- Houses and cools a potted motor driver on the side of an aircraft's arm, in the wash of the propellers.
- Datum: the middle of the open face, which looks toward the arm; x runs outboard, y up, z away from the arm.
- A thin cover closes the open face. Behind it are four M5 threads at x = ±72, y = ±20.
- The driver's board is 132 × 74 mm. Its transistors reach z = 30 and need cooling there, between x = −29 and +57.
- Supply leads enter from above at z = 14: two of 10 mm at x = 30 and 45, one of 4 mm at x = 57. Three 8 mm motor leads leave outboard at z = 14, y = −10, 0 and 10. Rubber combs seal round both groups.
- A service cap, 21.6 × 43.6 mm, must be reached from outside at x = −50.
- Heat: about 260 W, taken as 3% of 8.8 kW.
- Rain and dust. 320 a year.

Heat settles the shape: the transistors need a thick, flat floor with fins right behind it. Milled from solid 6061, case and heat sink are one piece with no joint between.

- **Body:** 160 × 84 × 34 mm, with a 4 mm floor at z = 30, where the transistors touch, and 2.5 mm walls.
- **Fins:** eleven, 40 mm high and 3 thick with 6 mm gaps, cover the transistors. They run up and down, along the propellers' wash, and add 11 × 2 × 40 × 84 = 73,900 mm² to a face of 13,400. At 88% fin efficiency they count for 65,000 mm². Taking the wash as 12 m/s, such surfaces shed about 60 W/m²K, so 260 W heats the case by 260 / (60 × 0.0784) = 55 K above the air. Fins of 10 mm would add only 18,500 mm², and the rise would be 260 / (60 × 0.0319) = 136 K, more than the driver stands. The gaps are open at both ends, so a disc cutter can mill them to that depth.
- **Cable ties:** on some arms they run round the hood and both cases. Over these fins that takes about 680 mm, so their designer is asked for ties of 780 mm in place of 650.
- **Screws:** four 5.5 mm holes pass right through bosses that grow out of the end walls. The bosses leave 134 mm between them for the board.
- **Leads:** two notches, 22 mm deep, are open toward the cover, so the rubber combs slide in from there.
- **Service:** a 22 × 44 mm window at x = −50, beside the fins. It leaves 0.2 mm all round the cap, which would let rain in, so a bead of neutral-curing silicone closes the gap. It is cut for each service, and renewed after it.
- **Corners:** inner radii of about 5 mm suit a stout cutter.

The model, in CadQuery, leaves out the bead of silicone:

```python
"""Right controller case."""

import math
import cadquery as cq

CLEAR = {3: 3.4, 4: 4.5, 5: 5.5, 6: 6.6, 8: 9}  # ISO 273 medium
CASE_L = 160
CASE_W = 84
CASE_H = 34
CASE_WALL = 2.5
CASE_FLOOR = 4
CASE_R = 8
CASE_SCREW_X, CASE_SCREW_Y, CASE_BOSS_R = 72, 20, 5
FIN_H, FIN_T, FIN_GAP = 40, 3, 6  # fins of 10 would leave the case 136 K above the air
FIN_X = [-30 + k * (FIN_T + FIN_GAP) for k in range(11)]
SERVICE_X, SERVICE_L, SERVICE_W = -50, 22, 44  # a bead of silicone closes the gap round the cap; it is left out
NOTCH_H = 22
FEED_NOTCH_X = 42.5
FEED_NOTCH_W = 41
PHASE_NOTCH_W = 31
LOW = (True, True, False)

CASE_SCREWS = [(x, y) for x in (-CASE_SCREW_X, CASE_SCREW_X) for y in (-CASE_SCREW_Y, CASE_SCREW_Y)]


def case_room():
    height = CASE_H - CASE_FLOOR
    bosses = (
        cq.Workplane("XY")
        .pushPoints([(math.copysign(CASE_L / 2, x), y) for x, y in CASE_SCREWS])
        .slot2D(CASE_L - 2 * CASE_SCREW_X + 2 * CASE_BOSS_R, 2 * CASE_BOSS_R)
        .extrude(height)
    )
    return (
        cq.Workplane("XY")
        .box(CASE_L - 2 * CASE_WALL, CASE_W - 2 * CASE_WALL, height, centered=LOW)
        .edges("|Z")
        .fillet(CASE_R - CASE_WALL)
        .cut(bosses)
        .edges("|Z")
        .filter(
            lambda e: abs(abs(e.Center().x) - (CASE_L / 2 - CASE_WALL)) < 1e-4
            and abs(e.Center().y) < CASE_SCREW_Y + CASE_BOSS_R + 1
        )
        .fillet(CASE_R - CASE_WALL - 0.3)
    )


def make_right_controller_case():
    """Open at z = 0, finned outside; the leads come in through two notches."""
    fins = (
        cq.Workplane("XY", origin=(0, 0, CASE_H))
        .pushPoints([(x, 0) for x in FIN_X])
        .rect(FIN_T, CASE_W)
        .extrude(FIN_H)
    )
    screw_holes = cq.Workplane("XY").pushPoints(CASE_SCREWS).circle(CLEAR[5] / 2).extrude(CASE_H)
    service = (
        cq.Workplane("XY", origin=(SERVICE_X, 0, 0))
        .box(SERVICE_L, SERVICE_W, CASE_H, centered=LOW)
        .edges("|Z")
        .fillet(4)
    )
    feed_notch = cq.Workplane("XY", origin=(FEED_NOTCH_X, CASE_W / 2, 0)).box(
        FEED_NOTCH_W, 4 * CASE_WALL, NOTCH_H, centered=LOW
    )
    phase_notch = cq.Workplane("XY", origin=(CASE_SCREW_X, 0, 0)).box(
        4 * CASE_BOSS_R, PHASE_NOTCH_W, NOTCH_H, centered=LOW
    )
    return (
        cq.Workplane("XY")
        .box(CASE_L, CASE_W, CASE_H, centered=LOW)
        .edges("|Z")
        .fillet(CASE_R)
        .union(fins)
        .cut(case_room())
        .cut(screw_holes)
        .cut(service)
        .cut(feed_notch)
        .cut(phase_notch)
    )


result = make_right_controller_case()
```
